- Carries the rear end of a motor shaft, and a brake behind it. Datum: the housing ledge it rests on; minus is forward.
- Housing: bore 127; six M3 on 121 from 0°, 3 mm dowel at 90°.
- Two bearings 40 × 52 × 7 with 1.5 mm spacers between them, from -12.5 to +3.
- Brake: face at +5, 51.9 spigot reaching to +3; three M4 on 87 from 15°, 3 mm dowel on 87 at 90°. 9 N·m, and 270 N rearward.
- Rotor: bore 62 back to -7, hub face at -17, 48 mm collar to -15. Windings end at -2.
- Steel shield on the front: three M3 on 72 from 90°.
- Passing through: motor plug 20.5 × 8.3, round-ended, at (0, -52.7); 8 mm grommet at radius 53, 142.5°.
- Plug holder behind: M3 at (±17.5, -51.5).

The bearings would cost 15.5 mm of length behind the windings, so I put most of that width inside them. A boss 59 across reaches forward to -14.5 and leaves 1.5 mm a side in the rotor's bore. Round the 52.02 bearing bore its wall is 3.5 mm.

A lip with a 49 mm opening stops the front bearing. The brake's spigot closes the other end, so the outer rings need no circlip.

The rest is a 5 mm plate, 126.94 across. Pilot, bearing bore and brake face are turned in one chucking from 6061, because the brake and the shaft must share an axis. Holes and window are then milled.

The brake's M4 screws enter from the front, with heads sunk 0.2 mm so that the shield lies flat over them. The window is 22.5 × 10.3, 1 mm larger a side than the plug, since the seat slides over the plug when it goes in.

CAD program (FreeCAD, mm):

```python
"""Bearing seat.

Stations run rearward from the joint's output face; the housing ledge, the brief's datum, is station 98.
The solid has z = 0 on the boss's front face and +z rearward, so the ledge lies at z = 14.5.
"""

import math
import FreeCAD as App
import Part
from FreeCAD import Vector


def polar(radius, angle):
    return radius * math.cos(math.radians(angle)), radius * math.sin(math.radians(angle))


def spaced(count, first=0):
    return [first + k * 360 / count for k in range(count)]


def on_circle(d, count, first=0):
    return [polar(d / 2, angle) for angle in spaced(count, first)]


BREAK, LEAD = 0.3, 0.5  # broken edge, lead-in chamfer
PILOT = 0.06
H7 = 0.02
CLEAR = {2.5: 2.9, 3: 3.4, 4: 4.5, 6: 6.6}  # ISO 273 medium
SUNK_HEAD = 8.96  # ISO 10642 M4
DOWEL_D = 3
DOWEL_PRESS = 0.02
DOWEL_PLAY = 0.1
REAR_BEARING = (40, 52, 7)
REAR_BEARING_AT = 85.5
THERMISTOR_ANGLE = 142.5
SEAT_D, SEAT_FRONT, SEAT_REAR, SEAT_BOSS_D, SEAT_CIRCLE = 127, 98, 103, 59, 121
SEAT_SCREWS, SEAT_DOWEL = on_circle(SEAT_CIRCLE, 6), on_circle(SEAT_CIRCLE, 1, 90)
SHIELD_SCREWS = on_circle(72, 3, 90)
BRAKE_BORE = 49
BRAKE_CIRCLE = 87
LUGS = spaced(3, 90)
BODY_SCREWS, BODY_SCREW_SUNK = on_circle(BRAKE_CIRCLE, 3, 15), 0.2
BRAKE_DOWEL = on_circle(BRAKE_CIRCLE, 1, LUGS[0])
PHASE_PLUG = (20.5, 8.3)
PHASE_PLACE = (0, -52.7)
HOLDER_SCREWS = [(-17.5, -51.5), (17.5, -51.5)]
SENSOR_HOLE_R, SENSOR_HOLE_D = 53, 8  # passes the thermistor's plug
SENSOR_HOLE = [polar(SENSOR_HOLE_R, THERMISTOR_ANGLE)]
PHASE_WINDOW = (PHASE_PLUG[0] + 2, PHASE_PLUG[1] + 2)  # the seat slides over the stator's plug

BOSS_FRONT = REAR_BEARING_AT - 2
BOSS_CHAMFER, BOSS_FILLET = 1, 1


def sunk_mouth(sunk):
    """Countersink that puts an ISO 10642 M4 head so far below the face."""
    return (SUNK_HEAD - CLEAR[4]) / 2 + sunk


def half_section():
    boss_r, seat_r = SEAT_BOSS_D / 2, (SEAT_D - PILOT) / 2
    bore_r, bearing_r = BRAKE_BORE / 2, (REAR_BEARING[1] + H7) / 2
    ledge, rear = SEAT_FRONT - BOSS_FRONT, SEAT_REAR - BOSS_FRONT
    bearing_z = REAR_BEARING_AT - BOSS_FRONT

    fillet_start = Vector(boss_r, 0, ledge - BOSS_FILLET)
    fillet_end = Vector(boss_r + BOSS_FILLET, 0, ledge)
    bend = BOSS_FILLET * (1 - math.sqrt(0.5))
    fillet = Part.Arc(fillet_start, Vector(boss_r + bend, 0, ledge - bend), fillet_end).toShape()
    outline = Part.makePolygon([
        fillet_end,
        Vector(seat_r - LEAD, 0, ledge),
        Vector(seat_r, 0, ledge + LEAD),
        Vector(seat_r, 0, rear - BREAK),
        Vector(seat_r - BREAK, 0, rear),
        Vector(bearing_r + LEAD, 0, rear),
        Vector(bearing_r, 0, rear - LEAD),
        Vector(bearing_r, 0, bearing_z),
        Vector(bore_r, 0, bearing_z),
        Vector(bore_r, 0, 0),
        Vector(boss_r - BOSS_CHAMFER, 0, 0),
        Vector(boss_r, 0, BOSS_CHAMFER),
        fillet_start,
    ])
    return Part.Face(Part.Wire([fillet] + outline.Edges))


def slot(length, width, height, place):
    """Upright slot with round ends, centred on place."""
    x, y, z = place
    r, c = width / 2, (length - width) / 2
    a, b = Vector(x - c, y - r, z), Vector(x + c, y - r, z)
    d, e = Vector(x + c, y + r, z), Vector(x - c, y + r, z)
    wire = Part.Wire([
        Part.LineSegment(a, b).toShape(),
        Part.Arc(b, Vector(x + c + r, y, z), d).toShape(),
        Part.LineSegment(d, e).toShape(),
        Part.Arc(e, Vector(x - c - r, y, z), a).toShape(),
    ])
    return Part.Face(wire).extrude(Vector(0, 0, height))


def drilled(at, d, start, end, mouth=0):
    """Like holes from station start to station end; mouth is the chamfer at start."""
    way = Vector(0, 0, math.copysign(1, end - start))
    solids = []
    for x, y in at:
        base = Vector(x, y, start - BOSS_FRONT)
        solids.append(Part.makeCylinder(d / 2, abs(end - start), base, way))
        if mouth:
            solids.append(Part.makeCone(d / 2 + mouth, d / 2, mouth, base, way))
    return solids


seat = half_section().revolve(Vector(0, 0, 0), Vector(0, 0, 1), 360)

holes = [slot(*PHASE_WINDOW, SEAT_REAR - SEAT_FRONT, (*PHASE_PLACE, SEAT_FRONT - BOSS_FRONT))]
holes += drilled(SEAT_SCREWS, CLEAR[3], SEAT_REAR, SEAT_FRONT)
holes += drilled(SEAT_DOWEL, DOWEL_D + DOWEL_PLAY, SEAT_FRONT, SEAT_REAR, mouth=BREAK)
holes += drilled(BODY_SCREWS, CLEAR[4], SEAT_FRONT, SEAT_REAR, mouth=sunk_mouth(BODY_SCREW_SUNK))
holes += drilled(SHIELD_SCREWS, 3, SEAT_REAR, SEAT_FRONT)  # M3 threads
holes += drilled(SENSOR_HOLE, SENSOR_HOLE_D, SEAT_REAR, SEAT_FRONT, mouth=BREAK)
holes += drilled(BRAKE_DOWEL, DOWEL_D - DOWEL_PRESS, SEAT_REAR, SEAT_FRONT, mouth=BREAK)
holes += drilled(HOLDER_SCREWS, 3, SEAT_REAR, SEAT_FRONT)  # M3 threads

result = seat.cut(holes).removeSplitter()
Part.show(result)
```
